A vacuum gripper has a long bar with five suction heads, and it must be removable from the gripper's block as one unit. This part joins the two. Datum: tool axis and the block's front face; y across, z up.

- Block: aluminium, front face 90 mm wide and 96 high, can be tapped 20 mm deep.
- Bar: aluminium, 566 mm long, 38 deep and 10 thick, lying flat between z 7 and 17, with its rear edge 12 mm ahead of the block.
- The heads lean back over this place above z 55.
- Bar, heads and bottles: 8 kg at most, shaken at 3 g. The bottles are held ahead of the suction cups, whose lips are 96 mm ahead of the bar's rear edge, so the common centre is about 100 mm ahead of that edge.
- After removal the bar must return to its place, and never upside down.
- Annual quantity 1,500.

The bar offers only a 10 mm edge, so its screws must come from behind, where the block is in the way. A plate between them solves that: the bar is screwed to the plate first, then the plate to the block from the front.

I mill it from 6061, 124 x 90 x 12 mm, and anodise it. Four M5 screws go into the bar's edge, spread to ±52 mm, which is why the plate is wider than the block. Their heads are sunk from behind. Four M6 screws to the block are sunk from the front, above and below the bar.

At 3 g the load is 235 N, or 23.5 N m at 100 mm. Over half the bar's edge, 4.5 mm inside its 0.5 mm chamfers, that is 5.2 kN for the four M5 screws together, against about 10 kN in each.

Two 6 mm dowel holes at unequal heights allow only one position. The top, at z 45, clears the heads.

The part in OpenSCAD (millimetres):

```openscad
// Tool plate. x runs forward along the tool axis; the block's front face is at x = 69, not at 0.

$fn = 96;

eps = 0.5;
BREAK = 0.5;  // chamfer of the cut edges that a hand meets

// clearance hole and counterbore diameters
M5_CLEAR = 5.5;
M6_CLEAR = 6.6;
M5_SINK = 10;
M6_SINK = 11;

TOOL_PLATE_X = 69;
BAR_X = 81;
BAR_Z = 7;
BAR_T = 10;

PLATE_Y = 62;  // half width
PLATE_Z = 45;  // half height
PLATE_R = 3;   // corner radius

// spots are (y, z)
TOOL_PLATE_BOLTS = [for (y = [-33, 33], z = [-28, 34]) [y, z]];
TOOL_PLATE_GRIP = 5;
BAR_BOLTS = [for (y = [-52, -18, 18, 52]) [y, BAR_Z + BAR_T / 2]];
BAR_GRIP = 6;
PLATE_DOWELS = [[-36, -12], [36, 18]];
DOWEL_D = 6.02;

// Sketches in (y, z), height forward
module ahead(x = 0) {
    translate([x, 0, 0]) rotate([90, 0, 90]) children();
}

// Round post with both ends chamfered
module post(r, h, chamfer) {
    cylinder(r1 = r - chamfer, r2 = r, h = chamfer);
    translate([0, 0, chamfer]) cylinder(r = r, h = h - 2 * chamfer);
    translate([0, 0, h - chamfer]) cylinder(r1 = r, r2 = r - chamfer, h = chamfer);
}

module blank() {
    hull()
        for (y = [-1, 1], z = [-1, 1])
            translate([y * (PLATE_Y - PLATE_R), z * (PLATE_Z - PLATE_R), 0])
                post(PLATE_R, BAR_X - TOOL_PLATE_X, BREAK);
}

// Clearance holes, with a counterbore that reaches "sunk" up from under the head
module holes_for(spots, clear, sink, grip, sunk) {
    for (p = spots) translate(p) {
        translate([0, 0, -eps]) cylinder(d = clear, h = grip + 2 * eps);
        translate([0, 0, grip]) cylinder(d = sink, h = sunk);
    }
}

difference() {
    ahead(TOOL_PLATE_X) blank();

    // tool plate bolts, heads in the front face
    ahead(TOOL_PLATE_X)
        holes_for(TOOL_PLATE_BOLTS, M6_CLEAR, M6_SINK, TOOL_PLATE_GRIP, 8);

    // bar bolts, heads in the back face
    ahead(BAR_X) mirror([0, 0, 1])
        holes_for(BAR_BOLTS, M5_CLEAR, M5_SINK, BAR_GRIP, 7);

    // reamed dowel holes
    ahead(TOOL_PLATE_X)
        for (p = PLATE_DOWELS)
            translate([p[0], p[1], -eps])
                cylinder(d = DOWEL_D, h = BAR_X - TOOL_PLATE_X + 2 * eps);
}
```
